Design the front band of a sweeping robot's lower body. It backs a rubber contact pad, which cuts the drives at a touch, and closes the body between the side skirts.

Sizes run from the rear axle (x), the middle (y) and the ground (z).
- Deck plate, z 425 to 431: its front edge is an arc of radius 1,798 with its crown at x 948, rounded at 88 towards y ±328. Behind x 856 the plate is narrower.
- Skirts: outer faces at y ±330, ending at x 817, z 313 to 433.
- Pad: 120 high, z 313 to 433, shaped to suit your outer face. Its 14 mm plug passes rearward at y −75, z 350.
- Two distance sensors sit at x 889, y ±287, z 376, in cups bonded to your inner face, and look out at 46° from straight ahead. Each needs a view 46 high and 40° wide, which fans out from x 843, y ±240.

The wheels can push with 1,240 N against a wide obstacle. Outdoors, wet. 300 a year.

The band follows the deck's edge, so it can be one strip of sheet, laser cut flat with its openings and then rolled: bow of 1,800 mm radius, corners of 90. It is 2 mm thick, flush with the skirts, and starts at x 818, a millimetre ahead of them.

It hangs from the deck's edge, where it is welded. A push of 1,240 N at mid-height acts 52 mm below the deck. Spread over 400 mm of width, that gives 1,240 × 52 / (400 × 2² / 6) = 242 MPa. S235 would yield, so I take S355. A low wall that meets only the lower edge pushes 112 mm below the deck: 1,240 × 112 / (400 × 2² / 6) = 521 MPa, which bends the band for good. So the 2 mm drawn here is too thin, and the band must become 3 mm thick: 1,240 × 112 / (400 × 3² / 6) = 231 MPa, which S355 bears. The extra millimetre goes on the inside, so the deck's edge and the flanges of the sensors' cups must be cut back by as much. A narrow post at full push would still dent it; I accept that, as the pad has cut the drives by then.

The sensor windows are wedges from each corner's centre, 40° wide and 46 high, so no edge stands in the beam. The plug gets an 18 mm hole, 2 mm clear all round.

The part in FreeCAD (millimetres):

```python
"""Bumper."""

import math
import FreeCAD as App
import Part
from FreeCAD import Vector


def sin(degrees):
    return math.sin(math.radians(degrees))


def cos(degrees):
    return math.cos(math.radians(degrees))


SIDES = (-1, 1)
FAR = 1500  # reach of a cut that goes through everything
BELT_Z = 433
BELT_HALF = 330
BELT_FRONT = 950
BELT_BOW_R, BELT_CORNER_R = 1800, 90
SKIRT_T = 2
BUMPER_X, BUMPER_Z = 818, 313
PAD_SOCKET = (-75, 350)
PAD_SOCKET_D = 14
SONAR_Z, SONAR_ANGLE, SONAR_SPAN, SONAR_HIGH = 376, 46, 40, 46

BELT_CORNER_Y = BELT_HALF - BELT_CORNER_R
BELT_BOW_ANGLE = math.degrees(math.asin(BELT_CORNER_Y / (BELT_BOW_R - BELT_CORNER_R)))
BELT_CORNER_X = BELT_FRONT - BELT_BOW_R + (BELT_BOW_R - BELT_CORNER_R) * cos(BELT_BOW_ANGLE)


def belt_outline(z, inset=0):
    """The plan of the body at the belt line, in front of BUMPER_X."""
    r = BELT_CORNER_R - inset

    def corner(side, angle):
        return Vector(BELT_CORNER_X + r * cos(angle), side * (BELT_CORNER_Y + r * sin(angle)), z)

    edges = []
    for side in SIDES:
        start, middle, end = [corner(side, a) for a in (90, (90 + BELT_BOW_ANGLE) / 2, BELT_BOW_ANGLE)]
        rear = Vector(BUMPER_X, side * (BELT_HALF - inset), z)
        edges.append(Part.LineSegment(rear, start).toShape())
        edges.append(Part.Arc(start, middle, end).toShape())
    bow = Part.Arc(corner(-1, BELT_BOW_ANGLE), Vector(BELT_FRONT - inset, 0, z), corner(1, BELT_BOW_ANGLE))
    edges.append(bow.toShape())
    return edges


def sonar_openings():
    """Feature: the openings for the ultrasonic sensors in both front corners."""
    openings = []
    z = SONAR_Z - SONAR_HIGH / 2
    for side in SIDES:
        x, y = BELT_CORNER_X, side * BELT_CORNER_Y
        rays = [Vector(x + 150 * cos(SONAR_ANGLE + k * SONAR_SPAN / 2), y + side * 150 * sin(SONAR_ANGLE + k * SONAR_SPAN / 2), z) for k in SIDES]
        triangle = Part.makePolygon([Vector(x, y, z), *rays, Vector(x, y, z)])
        openings.append(Part.Face(triangle).extrude(Vector(0, 0, SONAR_HIGH)))
    return openings


edges = belt_outline(BUMPER_Z) + belt_outline(BUMPER_Z, SKIRT_T)
for side in SIDES:
    edges.append(Part.LineSegment(
        Vector(BUMPER_X, side * BELT_HALF, BUMPER_Z),
        Vector(BUMPER_X, side * (BELT_HALF - SKIRT_T), BUMPER_Z),
    ).toShape())
plan = Part.Face(Part.Wire(Part.sortEdges(edges)[0]))
bumper = plan.extrude(Vector(0, 0, BELT_Z - BUMPER_Z))

for opening in sonar_openings():
    bumper = bumper.cut(opening)

axis = Vector(BELT_BOW_R, PAD_SOCKET[0], 0).normalize()
socket = Part.makeCylinder((PAD_SOCKET_D + 4) / 2, 2 * FAR, Vector(BELT_FRONT, *PAD_SOCKET) - axis * FAR, axis)
bumper = bumper.cut(socket)

result = bumper
Part.show(result)
```
